A clear plastic window of 23 x 38 mm on a servo drive's flat metal lid has to be sealed to IP65, on 4,000 drives a year. Its only screw, an M3, sits 4 mm and 5 mm off the window's centre and pulls a boss down onto the lid, which leaves 1.0 mm between lid and window rim; the window's raised middle, 16 x 31 mm, and the lid's openings, 16.2 x 31.2 mm overall, must stay clear. The far corners get little force, and the window must not bow away from the seal when the case is hot.

With one off-centre screw the seal has to close under very little force. Solid rubber squeezed by a third would need roughly 1 MPa, or over 300 N on this area, and would lift the far corners. Soft closed-cell foam needs about 22 N, an estimate still to be tested.

The gasket is 1.5 mm thick and is pressed to 1.0 mm, a squeeze of 33%. That leaves travel to follow the corners if the window bends.

The frame measures 22.6 x 37.6 mm outside, so it stays 0.2 mm inside the window's edge. Its inside is 16.2 x 31.2 mm and fits round the window's raised middle, which locates it without glue. The band between is 3.2 mm wide. A flat frame is cut from sheet with a steel-rule die.

The model, in CadQuery:

```python
"""Window gasket, not yet squeezed. The window's centre lies at x = 101, y = 0, and the lid's face at z = 0."""

import cadquery as cq

WINDOW_X = 101
WINDOW_L = 23
WINDOW_W = 38
WINDOW_RIM = 3.4
WINDOW_GASKET_T = 1.5


def window_outline(inset=0.0, r=2):
    return cq.Sketch().rect(WINDOW_L - 2 * inset, WINDOW_W - 2 * inset).vertices().fillet(r)


part = cq.Workplane("XY", origin=(WINDOW_X, 0, 0)).placeSketch(window_outline(0.2)).extrude(WINDOW_GASKET_T)
cutout = cq.Workplane("XY", origin=(WINDOW_X, 0, 0)).placeSketch(window_outline(WINDOW_RIM, 1)).extrude(WINDOW_GASKET_T)

result = part.cut(cutout)
```
